- A fixed wall between the two air ports of a vane actuator's chamber. It holds the seal that keeps the two sides apart.
- Datum: the chamber's axis and mid-length; y points from the axis to the barrier.
- Chamber: 45 bore, 23 long. A 14 mm hub turns in its middle.
- Pins: two of 4 mm, parallel to the axis at x ±4, y 14.75, held at both ends of the chamber.
- Seal: a rubber frame 1.6 thick in the plane x = 0, with an opening of 12.4 by 19.9. It reaches the hub, the bore and both end walls, and needs room to bulge sideways.
- Air holes of 1.15 in one end wall at x ±6, y 20.2 must stay open.
- Load: up to 1.0 MPa from either side in turn, 23 × 15.5 = 357 N across x. It must not knock when the air reverses.
- 5 to 60 °C, greased; 1,500 a year.

The 357 N acts midway between hub and bore, at y = 14.75, where both pins lie. The push therefore doesn't try to turn the barrier about them. Spread over two 4 mm pins and 22.8 mm of length, it is only 2 MPa, so a moulded part will do. Glass-filled PBT keeps its size in the warm chamber.

The section is a stem 4.3 wide with a boss of 3.9 radius round each pin. That leaves 1.9 of wall round the pins and keeps the air holes clear. The stem is over twice as thick, so it may sink or hold small voids, but the air bends its ends with only about 3 MPa. The barrier stands 0.2 off hub and bore, and the seal closes the gap.

The seal's groove runs round all four sides, with its floor 1.55 from the surfaces to be sealed. It is 2.2 wide at mid-length, 2.4 near the ends and 2.7 across them. Beside hub and bore, the draft also deepens it by up to 0.1 toward the ends.

The mould parts across the middle, so 0.6° of draft runs both ways. Its core pins meet there and can't leave a true bore, so the holes are reamed to 4.02. That stops the knocking.

CAD program (CadQuery, mm):

```python
"""Barrier. Its middle, where the mould parts, is Z = 0."""

import math
import cadquery as cq

MOULDED_PLAY = 0.2
BOTH = (1, -1)
DRAFT = 0.6
CLOSE_FIT = 0.02  # of a reamed hole on a ground pin
CHAMBER_D, CHAMBER_L = 45, 23  # its mouth has no chamfer, which would let air round the seals; they go in through a loading sleeve
VANE_HUB_D = 14
BARRIER_PIN_X = 4
BARRIER_PIN_D = 4
BARRIER_PIN_Y = (CHAMBER_D + VANE_HUB_D) / 4  # on the line of the air's push
BARRIER_GAP, BARRIER_STEM, BARRIER_BOSS_R, BARRIER_FILLET = MOULDED_PLAY, 4.3, 3.9, 1.2
BARRIER_HOLE_D = BARRIER_PIN_D + CLOSE_FIT  # reamed, so that it doesn't knock on its pins
BARRIER_L = CHAMBER_L - MOULDED_PLAY
BARRIER_GROOVE_W = 2.2
BARRIER_GLAND = 1.55


def barrier_section(inset, z):
    """A stem from the hub to the wall, with a boss on each side of its middle: but for the groove's lips, no part of it stands out more than its own thickness."""
    wall = CHAMBER_D / 2 - BARRIER_GAP - inset
    hub = VANE_HUB_D / 2 + BARRIER_GAP + inset
    stem = BARRIER_STEM / 2 - inset
    groove = BARRIER_GROOVE_W / 2 + inset
    wall_floor = CHAMBER_D / 2 - BARRIER_GLAND - inset
    hub_floor = VANE_HUB_D / 2 + BARRIER_GLAND + inset
    boss_r, fillet_r = BARRIER_BOSS_R - inset, BARRIER_FILLET + inset

    # the fillets' centres, from the boss's, and where they touch the boss
    dx = stem + fillet_r - BARRIER_PIN_X
    dy = math.sqrt((boss_r + fillet_r) ** 2 - dx**2)
    share = boss_r / (boss_r + fillet_r)
    touch_x, touch_dy = BARRIER_PIN_X + dx * share, dy * share

    def height(radius, x):
        return math.sqrt(radius**2 - x**2)

    return (
        cq.Workplane("XY", origin=(0, 0, z))
        .moveTo(-groove, height(wall, groove))
        .lineTo(-groove, wall_floor)
        .lineTo(groove, wall_floor)
        .lineTo(groove, height(wall, groove))
        .radiusArc((stem, height(wall, stem)), wall)
        .lineTo(stem, BARRIER_PIN_Y + dy)
        .tangentArcPoint((touch_x, BARRIER_PIN_Y + touch_dy), relative=False)
        .tangentArcPoint((touch_x, BARRIER_PIN_Y - touch_dy), relative=False)
        .tangentArcPoint((stem, BARRIER_PIN_Y - dy), relative=False)
        .lineTo(stem, height(hub, stem))
        .radiusArc((groove, height(hub, groove)), -hub)
        .lineTo(groove, hub_floor)
        .lineTo(-groove, hub_floor)
        .lineTo(-groove, height(hub, groove))
        .radiusArc((-stem, height(hub, stem)), -hub)
        .lineTo(-stem, BARRIER_PIN_Y - dy)
        .tangentArcPoint((-touch_x, BARRIER_PIN_Y - touch_dy), relative=False)
        .tangentArcPoint((-touch_x, BARRIER_PIN_Y + touch_dy), relative=False)
        .tangentArcPoint((-stem, BARRIER_PIN_Y + dy), relative=False)
        .lineTo(-stem, height(wall, stem))
        .radiusArc((-groove, height(wall, groove)), wall)
        .close()
        .val()
    )


inset = BARRIER_L / 2 * math.tan(math.radians(DRAFT))
end_groove = cq.Workplane("XY", origin=(0, 0, CHAMBER_L / 2 - BARRIER_GLAND)).box(
    BARRIER_GROOVE_W + 4 * inset, 2 * CHAMBER_D, BARRIER_GLAND, centered=(True, True, False)
)
pin_holes = (
    cq.Workplane("XY")
    .pushPoints([(s * BARRIER_PIN_X, BARRIER_PIN_Y) for s in BOTH])
    .circle(BARRIER_HOLE_D / 2)
    .extrude(CHAMBER_L / 2, both=True)
)
half = cq.Solid.makeLoft([barrier_section(0, 0), barrier_section(inset, BARRIER_L / 2)], True)
barrier = cq.Workplane(obj=half).cut(end_groove).mirror("XY", union=True).cut(pin_holes)

result = barrier
```
